The base of a benchtop laboratory robot needs a cross member along its front edge. It joins two side bars, carries the front of the deck and stands on two feet. Positions are from the machine's middle, heights from the bench.

- Side bars butt against its rear face. Their outer faces are 892 mm apart. Each takes two M6 screws from the front, at ±436 mm, heights 33 and 47.
- The deck's underside lies at 72. Four M5 screws come down at ±100 and ±290, 10 mm behind the front face.
- A front sill covers the front face, so nothing may stand out there. Four M4 x 25 screws at ±130 and ±360, height 40, hold it from behind and need 5 mm of thread in it.
- Two M8 feet at -403 and +104 reach 25 mm up from lock nuts whose tops are at 12.
- Load: 160 N on the deck at +290.
- Wiped with 70% ethanol. 200 a year.

Everything that meets this member does so on flat faces, so a plain bar will do: 892 x 20 x 60 mm, sawn from aluminium 6061-T6, drilled, tapped and painted.

The height follows from the lock nuts at 12 and the deck at 72. The thickness follows from the sill's screws: 25 mm long, less 5 mm of thread, leaves 20.

The M6 holes are countersunk, which keeps the front face flat for the sill. The M8 threads are 27 mm deep for stems of 25. Their core holes end 12.9 mm below that of the nearest deck screw.

The worst section is at the foot at +104, where the thread leaves 12 mm of width. The load acts 186 mm away: 160 x 186 / (12 x 60² / 6) = 4 MPa.

CAD program (CadQuery, mm):

```python
"""Front bar."""

import cadquery as cq

SIDES = (-1, 1)
PITCH = {2: 0.4, 2.5: 0.45, 3: 0.5, 4: 0.7, 5: 0.8, 6: 1, 6.35: 0.907, 8: 1.25}
CLEAR = {2: 2.4, 2.5: 2.9, 3: 3.4, 4: 4.5, 5: 5.5, 6: 6.6}
BASE_Z = 12
BAR_T = 20
BAR_TOP = 72
FRONT_Y = -352
FRAME_X = 446
FRONT_FEET = (-403, 104)
SIDE_BAR_X = FRAME_X - BAR_T / 2
SIDE_BAR_BOLTS = [(s * SIDE_BAR_X, z) for s in SIDES for z in (33, 47)]
DECK_BOLTS_X = (-290, -100, 100, 290)
SILL_BOLTS = [(x, 40) for x in (-360, -130, 130, 360)]


def tap(body, face, points, d, depth):
    """A coarse thread, and the core hole under it: three pitches more."""
    body = body.copyWorkplane(face).pushPoints(points).hole(d, depth)
    return body.copyWorkplane(face).pushPoints(points).hole(core(d), depth + 3 * PITCH[d])


def core(d):
    return round((d - PITCH[d]) * 20) / 20


front = cq.Workplane("XZ", origin=(0, FRONT_Y, 0))
top = cq.Workplane("XY", origin=(0, FRONT_Y + BAR_T / 2, BAR_TOP))
bottom = cq.Workplane(cq.Plane((0, FRONT_Y + BAR_T / 2, BASE_Z), (1, 0, 0), (0, 0, -1)))

bar = (
    cq.Workplane("XY", origin=(0, FRONT_Y, BASE_Z))
    .box(2 * FRAME_X, BAR_T, BAR_TOP - BASE_Z, centered=(True, False, False))
    .copyWorkplane(front)
    .pushPoints(SIDE_BAR_BOLTS)
    .cskHole(CLEAR[6], 2.24 * 6 + 0.1, 90)  # for ISO 10642
    .copyWorkplane(front)
    .pushPoints(SILL_BOLTS)
    .hole(CLEAR[4])
)
bar = tap(bar, top, [(x, 0) for x in DECK_BOLTS_X], 5, 14)
bar = tap(bar, bottom, [(x, 0) for x in FRONT_FEET], 8, 27)

result = bar
```
